Two of the wheels on a small carriage must be pressed against their rod until there is no play. This piece sits between wheel bearing and axle screw and does the adjusting. Datum: lower face of the bearing, on the bearing's axis, in mm.

- Bearing: bore 8, width 5, inner ring 10.6 outside. A spacer lies on its upper face.
- Axle: an M5 screw from below into a fixed thread. Tightening it must clamp the inner ring and lock the setting.
- Wheel: its lower face is 2.5 below the datum and has a 14 opening round the axis.
- Adjustment: at least 0.4 each way, by an ordinary spanner from the side while the screw is slack.
- Radial load about 20 N. Dusty room, no oil.
- Two per machine, 200 a year.

Turning the piece has to move the wheel, so the 5.1 mm axle hole is drilled 0.5 mm off the centre of the 8 mm journal. That gives 0.5 mm each way. The thinnest wall is then 3.99 - 0.5 - 2.55 = 0.94 mm, ample for 20 N in stainless steel. More throw would thin it further.

The journal is 4.8 mm long in a 5 mm bearing, so the screw clamps the ring and not the bush. The shoulder below it is 9.8 mm across and touches only the inner ring.

That shoulder runs 3 mm down through the wheel's opening. Below it a hexagon, 10 mm across flats and 5 mm high, hangs half a millimetre clear of the wheel, where a spanner reaches it.

It is turned from bar. The hexagon is milled, and the hole is drilled in a jig. Stainless steel needs no coating that would upset the fit.

The model, in FreeCAD:

```python
"""Eccentric bush. Its hexagon hangs free under a rear wheel, where a spanner reaches it from behind."""

import math
import FreeCAD as App
import Part
from FreeCAD import Vector

BEARING_688 = (8, 10.6, 16, 5)
ECCENTRIC, ECCENTRIC_D, ECCENTRIC_L, ECCENTRIC_AF, ECCENTRIC_HEAD = 0.5, 10, 8, 10, (11.2, 5)


def turned(section):
    """A round piece about z from its half section."""
    points = [Vector(0, r, z) for r, z in section]
    face = Part.Face(Part.makePolygon(points + points[:1]))
    return face.revolve(Vector(0, 0, 0), Vector(0, 0, 1), 360)


JOURNAL_R, JOURNAL_L = BEARING_688[0] / 2 - 0.01, BEARING_688[3] - 0.2  # 688 bearing; the axle screw clamps its inner ring
ECCENTRIC_BUSH = [(0, -ECCENTRIC_L), (ECCENTRIC_HEAD[0] / 2, -ECCENTRIC_L), (ECCENTRIC_HEAD[0] / 2, ECCENTRIC_HEAD[1] - ECCENTRIC_L), (ECCENTRIC_D / 2 - 0.1, ECCENTRIC_HEAD[1] - ECCENTRIC_L),
                  (ECCENTRIC_D / 2 - 0.1, 0), (JOURNAL_R, 0), (JOURNAL_R, JOURNAL_L - 0.3), (JOURNAL_R - 0.3, JOURNAL_L), (0, JOURNAL_L)]

corner_r = ECCENTRIC_AF / 2 / math.cos(math.radians(30))
corners = [Vector(corner_r * math.cos(math.radians(60 * i)), corner_r * math.sin(math.radians(60 * i)), -ECCENTRIC_L - 1) for i in range(6)]
hexagon = Part.Face(Part.makePolygon(corners + corners[:1])).extrude(Vector(0, 0, ECCENTRIC_L + JOURNAL_L + 2))
axle = Part.makeCylinder(5.1 / 2, ECCENTRIC_L + JOURNAL_L + 2, Vector(-ECCENTRIC, 0, -ECCENTRIC_L - 1))

bush = turned(ECCENTRIC_BUSH).common(hexagon).cut(axle)

result = bush
Part.show(result)
```
